A robot's head nods and tilts on two crossed servo axes, and one frame has to link them. Take the centre of the nod axis as datum; that axis runs sideways. Its servo horn faces left at 25.5 mm, and a 5 x 16 x 5 idler bearing faces right at 25.5. The tilt axis runs fore and aft, 54 mm higher, with its horn 25.5 in front and the same kind of bearing 25.5 behind. Both horns have four M3 threads on a 14 mm circle. The lower servo's mount reaches 19 mm above the datum, and the upper one's reaches down to 40. The frame swings 25° each way in a chest opening 122 mm wide, and the neck tilts 15° in it, which brings the neck's lower edge down to 31 mm above the datum. Head and neck weigh about 0.9 kg; each servo stalls at 3.2 N m. The front must carry an 86 x 28 circuit board with two holes 78 apart, and the head's leads pass through. One a year.

Between the two servo mounts there is a free band from 19 to 40 mm above the datum, but only up to 31 when the neck tilts. I lay a 4 mm floor there, at 26 to 30, which clears the tilted neck by 1 mm, and grow two cheeks down from it for the nod and two up for the tilt. One printed piece keeps the axes square, and PA12 powder needs no supports under the cheeks.

Each cheek is 6 mm thick. One of each pair screws to a horn, with the screw heads sunk 2 mm. At stall each screw carries 3.2 / (4 × 0.007) = 114 N, about 10 MPa on the 4 mm of nylon under its head. But nylon creeps, so the screws lose their grip in time, and in their 3.4 mm holes the cheek can then rock by 0.2 / 7 rad, or 1.6°, each way. The four holes at each horn must be opened to 4.9 mm for pressed-in steel sleeves, 3.2 x 5 x 4, so that the screws clamp metal on metal. The other cheek holds a pin that runs in the idler bearing, in a hole reamed in a jig.

The frame is 116 mm wide, which leaves 3 mm on each side of the opening. Side walls and front bars stiffen the floor, and the front has two posts for the board. Three slots in the floor let leads through.

CAD program (build123d, mm):

```python
"""Neck frame. The origin lies 1 above the centre of the nod axis; x runs to the left, y to the back and z up."""

import math
from collections import namedtuple
from build123d import *

SHOULDER_Z = 1249
NECK_PITCH_Z = 1248
NECK_Z = 1302
CHEEK, CHEEK_R, END_PLAY = 6, 13, 0.5  # forks
FIT, LEAD_IN = 0.3, 0.4
PRESS = 0.1
CLEARANCE = {2: (2.4, 4.4), 2.2: (2.6, 4.8), 2.9: (3.4, 6.4), 3: (3.4, 6.4), 4: (4.5, 8.4), 5: (5.5, 11), 6: (6.6, 12)}  # hole, counterbore
PILOT = {2.2: 1.7, 2.9: 2.3}
Servo = namedtuple("Servo", "name length width near top ear ear_t bottom span pitch across horn horn_t spline screw screw_l")
LARGE = Servo("Large servo", 65, 30, 16.5, 8, 21, 4, 56, 83, 75, 17, 23, 5, 8, 2.9, 13)
STANDARD = Servo("Standard servo", 40.4, 20, 10.1, 7.5, 17.5, 2.5, 44, 54.5, 49.5, 10, 23, 5, 5.9, 2.9, 9.5)
MICRO = Servo("Micro servo", 22.8, 12.2, 6.1, 8, 15, 2.5, 31, 32.3, 27.8, 0, 12.5, 3.5, 4.8, 2.2, 9.5)
HORN_CIRCLE = 14
MICRO_HORN_CIRCLE = 7
HORN_GRIP = 4
SLEEVES = {3: (3.2, 5, HORN_GRIP), 4: (4.3, 6, CHEEK)}  # steel, pressed into the nylon, so that a screw which carries torque clamps metal on metal; this frame still lacks them, and its horn screws clamp nylon
Bearing = namedtuple("Bearing", "name bore outside width")
B608, B625 = Bearing("608", 8, 22, 7), Bearing("625", 5, 16, 5)
LIP = 1.5
GIMBAL_X, GIMBAL_FRONT = 58, -50
CUT = Mode.SUBTRACT
X, Y, Z = Vector(1, 0, 0), Vector(0, 1, 0), Vector(0, 0, 1)
SIDE = Plane.YZ  # sketch in y and z; heights run toward +x


def turned(deg):
    return math.cos(math.radians(deg)), math.sin(math.radians(deg))


def on(plane, x=0, y=0, z=0, flip=False):
    """A plane like this one through its point x, y, z; flipped, it looks the other way."""
    return Plane(plane.from_local_coords((x, y, z)), plane.x_dir, -plane.z_dir if flip else plane.z_dir)


def both(size):
    return (-size, size)


def belt(*corners):
    """The face inside a belt round corners (u, v, radius); a negative radius is a hollow."""
    corners = [(Vector(c[0], c[1]), c[2] if len(c) > 2 else 0) for c in corners]
    if sum(a[0].cross(b[0]).Z for a, b in zip(corners, corners[1:] + corners[:1])) < -1e-6:
        corners.reverse()
    spans = []
    for (a, ra), (b, rb) in zip(corners, corners[1:] + corners[:1]):
        way, lean = (b - a).normalized(), (ra - rb) / (b - a).length
        out = Vector(way.Y, -way.X) * math.sqrt(1 - lean * lean) + way * lean
        spans.append((a + out * ra, b + out * rb))
    edges = []
    for (_, radius), before, span in zip(corners, spans[-1:] + spans, spans):
        if radius and (span[0] - before[1]).length > 1e-6:
            edges.append(Edge.make_tangent_arc(before[1], before[1] - before[0], span[0]))
        edges.append(Edge.make_line(*span))
    return Face(Wire(edges))


def plate(at, face, heights, mode=Mode.ADD):
    """Extrudes a face between two heights over a plane."""
    low, high = sorted(heights)
    extrude(at.offset(low) * face, amount=high - low, dir=at.z_dir, mode=mode)


def block(xs, ys, zs, at=Plane.XY, r=0, mode=Mode.ADD):
    """A block between pairs of coordinates, its upright edges rounded to r."""
    (x0, x1), (y0, y1) = sorted(xs), sorted(ys)
    plate(at, belt((x0 + r, y0 + r, r), (x1 - r, y0 + r, r), (x1 - r, y1 - r, r), (x0 + r, y1 - r, r)), zs, mode)


def rods(planes, d, heights):
    low, high = sorted(heights)
    return [Solid.make_cylinder(d / 2, high - low, p.offset(low)) for p in (planes if isinstance(planes, list) else [planes])]


def boss(planes, d, heights, mode=Mode.ADD):
    add(rods(planes, d, heights), mode=mode)


def bore(planes, d, heights):
    boss(planes, d, heights, CUT)


def turning(planes, profile, mode=Mode.ADD):
    """Revolves a profile of (diameter, height) corners about the normal of each plane."""
    face = Face(Wire.make_polygon([(d / 2, 0, h) for d, h in profile]))
    add([p * Solid.revolve(face, 360, Axis.Z) for p in (planes if isinstance(planes, list) else [planes])], mode=mode)


def seat(planes, d, depth):
    """A seat with a lead-in, sunk into the face at each plane."""
    turning(planes, [(0, 0), (d + 2 * LEAD_IN, 0), (d, -LEAD_IN), (d, -depth), (0, -depth)], CUT)


def cheek(at, outline, inner, outer):
    """One cheek of a fork between two heights, with a lead-in round its inner face."""
    way = math.copysign(1, outer - inner)
    plate(at, outline, (inner + way * 2 * LEAD_IN, outer))
    extrude(at.offset(inner + way * 2 * LEAD_IN) * outline, amount=2 * LEAD_IN, dir=at.z_dir * -way, taper=45)


def passes(screws, size, grip, sunk=0):
    """Clearance holes for screws whose heads bear on these planes, counterbored if they are sunk."""
    hole, head = CLEARANCE[size]
    turning(screws, [(0, -grip), (hole, -grip), (hole, 0), *([(head, 0), (head, sunk)] if sunk else []), (0, sunk)], CUT)


def pilots(screws, size, grip, length):
    bore(screws, PILOT[size], (-grip, -length - 1))


def facing(origin, normal, x_dir):
    return Plane(origin=origin, x_dir=x_dir, z_dir=normal)


def fork_span(servo):
    """From the horn to the outer face of the idler bearing behind the servo."""
    return servo.bottom + END_PLAY + LIP + (B608.width if servo is LARGE else B625.width if servo is STANDARD else 3)


CHEST = Plane.XY.offset(SHOULDER_Z)
NECK = Plane.XY.offset(NECK_Z)
NECK_PITCH_SERVO = facing((fork_span(STANDARD) / 2, 0, NECK_PITCH_Z - SHOULDER_Z), X, Z)
NECK_ROLL_SERVO = facing((0, -fork_span(STANDARD) / 2, 0), -Y, -X)  # in the neck


def seen_from(frame, other, plane):
    """A plane of the other link, in this link's frame."""
    return Plane(frame.location.inverse() * other.location * plane.location)


def ring_of(at, circle, z, count=4):
    return [on(at, circle / 2 * c, circle / 2 * s, z) for c, s in (turned(360 * (k + 0.5) / count) for k in range(count))]


def horn_screws(at, servo, grip):
    return ring_of(at, MICRO_HORN_CIRCLE, grip, 2) if servo is MICRO else ring_of(at, HORN_CIRCLE, grip)


def behind(at, span):
    """The face that looks the other way, so far behind a horn."""
    return on(at, z=-span, flip=True)


def idler_of(servo):
    return B608 if servo is LARGE else B625


def pin_hole(face, d, depth):
    seat(face, d, depth)


def idler_cheek(at, span, bearing, thick=CHEEK):
    """The pad that faces the idler's inner ring, and the hole for the pin."""
    boss(at, bearing.bore * 1.5, (-span - FIT, -span - END_PLAY - 1))
    pin_hole(behind(at, span + END_PLAY + thick), bearing.bore, thick + END_PLAY)


def sleeved(screws, size, sunk=0):
    """Holes for the steel sleeves round screws whose heads bear on these planes."""
    (_, d, length), head = SLEEVES[size], CLEARANCE[size][1]
    turning(screws, [(0, -length), (d - PRESS, -length), (d - PRESS, -LEAD_IN), (d + LEAD_IN, 0), *([(head, 0), (head, sunk)] if sunk else []), (0, sunk)], CUT)


def fork_holes(at, servo):
    if servo is LARGE:
        sleeved(horn_screws(at, servo, HORN_GRIP), 3, CHEEK)
    else:
        passes(horn_screws(at, servo, HORN_GRIP), 3, HORN_GRIP, CHEEK)
    idler_cheek(at, fork_span(servo), idler_of(servo))


PCB = 1.6
NECK_BOARD_HOLES = (39, 0)
POST = 4  # under a circuit board


def board_posts(at, spots, height=POST, d=6):
    boss([on(at, x, y) for x, y in spots], d, (0, -height - 1))


def board_screws(at, spots, over=0):
    return [on(at, x, y, PCB + over) for x, y in spots]


NECK_BOARD = facing((0, GIMBAL_FRONT, 21), -Y, X)
NECK_BOARD_SPOTS = [(x, 0) for x in both(NECK_BOARD_HOLES[0])]

roll, span = seen_from(CHEST, NECK, NECK_ROLL_SERVO), fork_span(STANDARD)
floor, rise = (25, 29), roll.origin.Z - 26
with BuildPart() as frame:
    block(both(GIMBAL_X), (GIMBAL_FRONT + 2, 38), floor, r=2)
    block(both(GIMBAL_X - 2), (GIMBAL_FRONT + 2, GIMBAL_FRONT + 7), (6, 43))
    block(both(GIMBAL_X - 2), (GIMBAL_FRONT - 4, GIMBAL_FRONT + 6), (39, 43))
    for side in both(1):
        plate(SIDE, belt((GIMBAL_FRONT - 2, floor[0]), (38, floor[0]), (28, 80, 7), (GIMBAL_FRONT - 2, 44)), (side * 51, side * GIMBAL_X))
    for heights in ((0, CHEEK), (-span - END_PLAY, -span - END_PLAY - CHEEK)):
        cheek(NECK_PITCH_SERVO, belt((0, 0, CHEEK_R), (28, -18), (28, 18)), *heights)
        cheek(roll, belt((0, 0, CHEEK_R), (-CHEEK_R, rise), (CHEEK_R, rise)), *heights)
    board_posts(NECK_BOARD, NECK_BOARD_SPOTS, 2)
    block(both(16), (-42, -34), floor, r=3, mode=CUT)  # leads of the head
    block((34, 48), (-40, 30), floor, r=4, mode=CUT)
    block((-34, -48), (-40, 30), floor, r=4, mode=CUT)
    fork_holes(NECK_PITCH_SERVO, STANDARD)
    fork_holes(roll, STANDARD)
    pilots(board_screws(NECK_BOARD, NECK_BOARD_SPOTS), 2.2, PCB, 9.5)

result = frame.part
```
